Behind the decorative face of a drawer, this board closes the box and passes the pull of the handle into it. Measure from the handle's centre.

The box's side walls are 261.6 mm apart and 240 mm high, centred on the handle, with end rebates 6 mm deep to receive this board. The bottom is a 6 mm sheet. Its underside is 110 mm below the handle, and it reaches 3.5 mm into the board from the inner face.

The decorative face is solid wood, 301 mm high, and swells and shrinks by about 2 mm in height. It has pilots for four 4 mm screws with 12 mm washer heads, at ±105 mm across and ±64 mm up and down. The handle's M4 screw, with a 12 mm washer, passes through the centre. All five are driven from inside the box. The face must be adjustable, so that its gaps can be evened out at assembly.

Pulls reach 30 N. We need 3,000 a year.

The face moves and this board does not, so the holes matter most. The four outer ones are 7 mm for 4 mm screws. That gives 1.5 mm of play all round, against about 0.5 mm of wood movement at 64 mm from the centre; the rest is for setting the gaps. The middle hole is 5.5 mm, so the handle's screw keeps the face nearly centred and lets it grow both ways. The 12 mm heads and washer cover all five holes.

The board is 9 mm MDF, 273.6 x 240 mm, so that it fills the rebates of both side walls and is glued there at full thickness. A groove 6.2 mm wide and 4 mm deep takes the bottom sheet with 0.5 mm to spare, and leaves 5 mm of board behind it.

It is sawn, then grooved and drilled, and coated dark with the glue faces left bare.

The model, in FreeCAD:

```python
"""Box front."""

import FreeCAD as App
import Part
from FreeCAD import Vector

WIDTH = 990
PANEL = 18
OPEN_W = (WIDTH - 4 * PANEL) / 3
FIT = 0.2  # play in a glued groove
FRONT_SCREWS = [(x, z) for x in (-105, 105) for z in (-64, 64)]
FLOAT_HOLE, KNOB_HOLE = 7, 5.5  # in the box front: the carved front is set to its gaps, and can swell
SLIDE_ROOM = 10.2  # between case and box; the slide takes 10 to 10.5
BOX_H = 240
SIDE_T = 12
END_T = 9
BOX_W = OPEN_W - 2 * SLIDE_ROOM
BOX_INNER = BOX_W - 2 * SIDE_T
LAP, DADO = 6, 4  # depth of the corner rebates and of the bottom's groove
FLOOR_T, FLOOR_Z = 6, 13 - BOX_H / 2  # box bottom

END_W = BOX_INNER + 2 * LAP

wall = Part.makeBox(END_W, BOX_H, END_T, Vector(-END_W / 2, -BOX_H / 2, -END_T))
groove = Part.makeBox(END_W, FLOOR_T + FIT, DADO, Vector(-END_W / 2, FLOOR_Z - FLOOR_T / 2, -DADO))
holes = [Part.makeCylinder(KNOB_HOLE / 2, END_T, Vector(0, 0, -END_T))]
holes += [Part.makeCylinder(FLOAT_HOLE / 2, END_T, Vector(x, z, -END_T)) for x, z in FRONT_SCREWS]
wall = wall.cut([groove] + holes)

result = wall
Part.show(result)
```
